Design the shaft that carries crank and gear in a ventilator's drive. It swings to and fro through 165 degrees with each full stroke.

Distances are from its front end:
- Crank: 0 to 16 mm, 12 mm bore, held by a 3 mm cross pin at 4.5.
- Front bearing: 16 to 24, bore 12, inner ring 17.1 outside.
- Plastic gear: 35.5 to 54.5, with a hexagon bore 14 mm across flats and a 3 mm cross pin at 50.5.
- Rear bearing: 57 to 64, bore 8, inner ring 12.5 outside.

Both cross pins are parallel, and stand square to one pair of the hexagon's flats. The crank's boss bears on the front inner ring. The shaft must not move endways, and must touch nothing but the inner rings. The worst load is 310 N across the shaft, acting 8.5 mm in front of its end, with 5 N m of torque. Drips of disinfectant occur. 30 a year.

The gear's hexagon bore suggests the stock: 14 mm hexagon bar in stainless 303, which needs no milling where the gear sits and no coating. Both ends are turned.

The highest bending is at the front bearing, 28.5 mm behind the load: 310 × 28.5 = 8,800 N mm. On 12 mm that gives 52 MPa, which is low for this steel.

Each bearing's inner ring meets a turned neck. The rear neck is 11 mm, because the hexagon's 16.2 mm corners would reach past the 12.5 mm inner ring. The front neck is 13.8 mm. The two shoulders face opposite ways. With the crank's boss in front and a circlip in a 7.6 mm groove behind the rear bearing, the shaft is held both ways.

The shaft is 67.4 mm long. Two 3 mm cross holes take the pins. Both bearing seats are ground in line, so that the shaft runs true.

CAD program (CadQuery, mm):

```python
"""Crankshaft. Its front end lies on z = 0, and the distances from there run toward -z."""

import math

import cadquery as cq

SHAFT_CLIP = dict(t=0.8, lug=3.2, b=1.5, hole=1.2, wide=2.4, groove=7.6, gap=1.8)  # DIN 471 8 x 0.8
CLIP_PLAY = 0.1
LEAD_IN = 0.5
CRANK_Y = 123
CRANK_T = 9
GEAR_Y = 158.5
GEAR_W = 11
GEAR_HUB_L = 8
AXLE_HEX = 14
FRONT_BEARING, REAR_BEARING = (12, 28, 8, 17.1), (8, 22, 7, 12.5)  # 6001 and 608: bore, outside, width, inner ring
AXLE_NECKS, AXLE_NECK_L, AXLE_TAIL = (13.8, 11), 2, 2.5  # shoulders for the inner rings
CROSS_PIN_D = 3
BLOCK_Y = 133
BLOCK_SUNK = 6
PLATE_Y = 178
PLATE_LIP = 2
FRONT_BEARING_Y, REAR_BEARING_Y = BLOCK_Y + BLOCK_SUNK, PLATE_Y + PLATE_LIP
AXLE_STEPS = (FRONT_BEARING_Y + FRONT_BEARING[2] - CRANK_Y, REAR_BEARING_Y - CRANK_Y)  # its two shoulders, from the crank's end
CROSS_PINS = (CRANK_T / 2, GEAR_Y + GEAR_W + GEAR_HUB_L / 2 - CRANK_Y)

a, b = AXLE_STEPS
shaft = (
    cq.Workplane("XY")
    .circle(FRONT_BEARING[0] / 2).extrude(-a)
    .faces("<Z").workplane().circle(AXLE_NECKS[0] / 2).extrude(AXLE_NECK_L)
    .copyWorkplane(cq.Workplane("XY", origin=(0, 0, -a - AXLE_NECK_L)))
    .polygon(6, AXLE_HEX / math.cos(math.pi / 6)).extrude(-(b - a - 2 * AXLE_NECK_L))
    .faces("<Z").workplane().circle(AXLE_NECKS[1] / 2).extrude(AXLE_NECK_L)
    .faces("<Z").workplane().circle(REAR_BEARING[0] / 2).extrude(REAR_BEARING[2])
    .faces("<Z").workplane().circle(SHAFT_CLIP["groove"] / 2).extrude(SHAFT_CLIP["t"] + CLIP_PLAY)
    .faces("<Z").workplane().circle(REAR_BEARING[0] / 2).extrude(AXLE_TAIL)
    .faces("<Z or >Z").edges().chamfer(LEAD_IN)
)
cross_pins = (
    cq.Workplane("XZ")
    .pushPoints([(0, -z) for z in CROSS_PINS])
    .circle(CROSS_PIN_D / 2)
    .extrude(AXLE_HEX, both=True)
)

result = shaft.cut(cross_pins)
```
